- The jaw of a guitar capo presses a rubber pad against the back of the neck, and is pushed from below by a roller.
- Datum: its pivot, a 1.6 mm pin through a frame bar 5 mm wide and 5 mm deep. It works at about 43 to 55 degrees from the bar, and must stop by itself when opened to 25 degrees or less.
- Roller: 8 mm diameter, rim 4.2 mm wide, running 15 to 22 mm from the pivot. A lever swings it toward the pivot, and locks once it is past centre. It must be kept central, and the lock must stay safe on thick necks, where the roller is furthest out.
- Neck: rounded back, centred 38 to 44 mm from the pivot.
- Pad: 7 mm wide, with a 3.4 mm stud that passes through the jaw 45 mm from the pivot. The stud's soft 4.3 mm head is pulled through from the pad's side.
- Loads: 80 N from the neck, up to 210 N from the roller.
- Quantity: 100,000 a year, in full view and for sweaty hands.

The jaw is a beam with one bend, so I make it from half-hard drawn C260 brass bar, 9 x 3.2 mm with 0.8 mm edges. It is bent and stress relieved, then milled and drilled. A straight shank of 25.3 mm gives the roller a flat run. A 35 mm bend through 28.5 degrees then cradles the neck.

The fork's gap is 5.15 mm. Its root, 9.5 mm from the pivot, meets the bar and stops the open jaw. It is also the weakest section: about 134 N x 9.5 mm over 5.3 mm³ gives 240 MPa, against a yield of about 360.

The roller's track is 0.4 mm deep with a 4.6 mm floor, and 2 mm flank radii lead the rim to the middle. It is level as far as 20 mm, then slopes 3.5 degrees toward the roller, which takes the lock further past centre on thick necks.

The stud's hole is 3.4 mm, with a 4.5 mm countersink to lead the soft head in.

The part in CadQuery (millimetres):

```python
"""Jaw."""

from math import cos, radians, sin, tan
import cadquery as cq

BAR_WIDTH = 5
JAW_HOLE = 1.7
WIDTH, FORK_GAP = 9, BAR_WIDTH + 0.15
JAW_THICK = 3.2
JAW_EDGE = 0.8
JAW_TAIL, JAW_SHANK, JAW_TIP = 2.2, 25.3, 8
JAW_R, JAW_ANGLE = 35, 28.5
JAW_TIP_R, JAW_TAIL_R = 3, 1
JAW_FORK = 9.5  # its root stops the open jaw
TRACK_FLOOR, TRACK_FLANK_R, TRACK_DEPTH = 4.6, 2, 0.4  # the round flanks lead the roller to the middle
TRACK_KNEE, TRACK_RAMP, TRACK_RUN = 20, 3.5, 3.5  # a short ramp takes the lever further past centre on thick necks
TRACK_R, TRACK_ANGLE, TRACK_BLEND_R, TRACK_OUT = 26, 18, 10, 10  # the floor follows the seat and runs out at both ends
STUD_D = 3.4
STUD_LEAD = 4.5
STUD_INSET = 5


def heading(angle):
    return cq.Vector(cos(radians(angle)), sin(radians(angle)))


def chord(radius, angle, turn):
    """From start to end of an arc that sets off at angle and turns by turn."""
    return heading(angle + turn / 2) * (2 * radius * sin(radians(abs(turn) / 2)))


# the middle of the stud hole on the upper face, with the jaw's Z as Y
stud = (
    cq.Vector(-JAW_SHANK, 0)
    + chord(JAW_R, 180, -JAW_ANGLE)
    + heading(180 - JAW_ANGLE) * (JAW_TIP - STUD_INSET)
    + heading(90 - JAW_ANGLE) * (JAW_THICK / 2)
)
STUD = cq.Plane(
    origin=(stud.x, 0, stud.y),
    xDir=(cos(radians(JAW_ANGLE)), 0, -sin(radians(JAW_ANGLE))),
    normal=(sin(radians(JAW_ANGLE)), 0, cos(radians(JAW_ANGLE))),
)


def track_floor(start):
    """From the fork toward the tip, with the jaw's Z as Y."""
    setback = TRACK_BLEND_R * tan(radians(TRACK_RAMP / 2))
    return (
        cq.Workplane("XZ")
        .moveTo(start.x, start.y)
        .polarLine(TRACK_OUT - setback, 180 - TRACK_RAMP)
        .tangentArcPoint(chord(TRACK_BLEND_R, 180 - TRACK_RAMP, TRACK_RAMP))
        .line(JAW_FORK - TRACK_KNEE + 2 * setback, 0)
        .tangentArcPoint(chord(TRACK_BLEND_R, 180, TRACK_RAMP))
        .polarLine(TRACK_RUN - setback, 180 + TRACK_RAMP)
        .tangentArcPoint(chord(TRACK_R, 180 + TRACK_RAMP, -TRACK_ANGLE))
        .polarLine(TRACK_OUT, 180 + TRACK_RAMP - TRACK_ANGLE)
    )


out = heading(-TRACK_RAMP)
start = cq.Vector(-JAW_FORK, TRACK_DEPTH - JAW_THICK / 2) + out * TRACK_OUT
track = (
    cq.Workplane(cq.Plane(origin=(start.x, 0, start.y), xDir=(0, 1, 0), normal=(out.x, 0, out.y)))
    .center(0, -TRACK_FLANK_R)
    .slot2D(TRACK_FLOOR + 2 * TRACK_FLANK_R, 2 * TRACK_FLANK_R)
    .sweep(track_floor(start))
)

jaw = (
    cq.Workplane("XZ", origin=(0, WIDTH / 2, 0))
    .moveTo(JAW_TAIL, -JAW_THICK / 2)
    .lineTo(-JAW_SHANK, -JAW_THICK / 2)
    .tangentArcPoint(chord(JAW_R + JAW_THICK / 2, 180, -JAW_ANGLE))
    .polarLine(JAW_TIP, 180 - JAW_ANGLE)
    .polarLine(JAW_THICK, 90 - JAW_ANGLE)
    .polarLine(JAW_TIP, -JAW_ANGLE)
    .tangentArcPoint(chord(JAW_R - JAW_THICK / 2, -JAW_ANGLE, JAW_ANGLE))
    .lineTo(JAW_TAIL, JAW_THICK / 2)
    .close()
    .extrude(WIDTH)
)
jaw = jaw.faces("<X").edges("not |Y").fillet(JAW_TIP_R)
jaw = jaw.faces(">X").edges("|Y").fillet(JAW_TAIL_R)
jaw = jaw.edges("|X").fillet(JAW_EDGE)
jaw = jaw.cut(track).cut(cq.Workplane("XY").box(2 * JAW_FORK, FORK_GAP, 2 * JAW_THICK))
jaw = jaw.copyWorkplane(cq.Workplane("XZ", origin=(0, -WIDTH / 2, 0))).hole(JAW_HOLE)
jaw = jaw.copyWorkplane(cq.Workplane(STUD)).cskHole(STUD_D, STUD_LEAD, 90)

result = jaw
```
